This shaft carries the drive for a painting robot's first wrist axis along the forearm, from a belt pulley at the rear to a reducer at the front. It turns at up to 3,750 rpm and carries 2.3 N m at most.

Datum is the shoulder on the reducer's hollow input. From there a 29.96 mm stub runs back 8 mm, with three M3 threads spaced evenly round it at 4 mm. The pulley's shoulder lies at 407.5 mm. Its 29.96 mm neck reaches 10 mm forward and has three M3 threads at 402.5 mm.

Another shaft, 20 mm across, turns inside at a different speed. In front, a fixed bore of 44 mm surrounds the tube and its screw heads.

The pulley's bearing can slide, so growth with heat is free. The space is closed and clean. 300 a year.

A tube is the natural form, since another shaft runs through it. Drawn 6061 tube of 35 × 29 mm needs no turning outside: it is faced to length, bored at both ends and drilled. Steel would do no better, because 2.3 N m gives under 1 MPa of shear even at the opened ends, and aluminium keeps the spinning mass to about 0.33 kg. Its greater growth with heat is allowed for by the sliding bearing.

The 29 mm bore leaves 4.5 mm all round the inner shaft. Each end is opened to 30 mm for its stub, 9 mm deep in front and 11 behind. That is 1 mm more than the stubs' lengths, so the tube's ends seat on the shoulders.

Three 3.1 mm holes at each end take M3 button screws. They carry about 51 N each in shear, and their low heads clear the 44 mm bore by nearly 3 mm.

The part in CadQuery (millimetres):

```python
"""Roll tube. z runs back along its axis; the datum, the shoulder on the reducer's input, lies at z = 92.5."""

import cadquery as cq

WRIST_X = -955
LEAD_IN = 0.5

BRIDGE_X = -412
ROLL_WAVE_RING_FACE = 91.5
STUB_D = 30
STUB_END = ROLL_WAVE_RING_FACE + 9
STUB_SCREW_Z = ROLL_WAVE_RING_FACE + 5
STUB_ANGLES = (0, 120, 240)
ROLL_TUBE_D = 35
ROLL_TUBE_BORE = 29
BRIDGE_Z = BRIDGE_X - WRIST_X
ROLL_BELT_Z0 = BRIDGE_Z - 41
PULLEY_FLANGE = 2
ROLL_TUBE_START = ROLL_WAVE_RING_FACE + 1
ROLL_TUBE_END = ROLL_BELT_Z0 - PULLEY_FLANGE
ROLL_TUBE_SCREWS = (STUB_SCREW_Z, ROLL_TUBE_END - 5)
SCREW_HOLE_D = 3.1

# the tube with its wider seats at both ends; each edge that stands out has a lead-in
outer_r, seat_r, bore_r = ROLL_TUBE_D / 2, STUB_D / 2, ROLL_TUBE_BORE / 2
tube = (
    cq.Workplane("XZ")
    .polyline([
        (outer_r - LEAD_IN, ROLL_TUBE_START),
        (outer_r, ROLL_TUBE_START + LEAD_IN),
        (outer_r, ROLL_TUBE_END - LEAD_IN),
        (outer_r - LEAD_IN, ROLL_TUBE_END),
        (seat_r + LEAD_IN, ROLL_TUBE_END),
        (seat_r, ROLL_TUBE_END - LEAD_IN),
        (seat_r, ROLL_TUBE_END - 11),
        (bore_r, ROLL_TUBE_END - 11),
        (bore_r, STUB_END + 1),
        (seat_r, STUB_END + 1),
        (seat_r, ROLL_TUBE_START + LEAD_IN),
        (seat_r + LEAD_IN, ROLL_TUBE_START),
    ])
    .close()
    .revolve(360, (0, 0, 0), (0, 1, 0))
)

# radial screw holes, each through one side of the wall
for z in ROLL_TUBE_SCREWS:
    hole = cq.Workplane("YZ", origin=(0, 0, z)).circle(SCREW_HOLE_D / 2).extrude(ROLL_TUBE_D)
    for angle in STUB_ANGLES:
        tube = tube.cut(hole.rotate((0, 0, 0), (0, 0, 1), angle))

result = tube
```
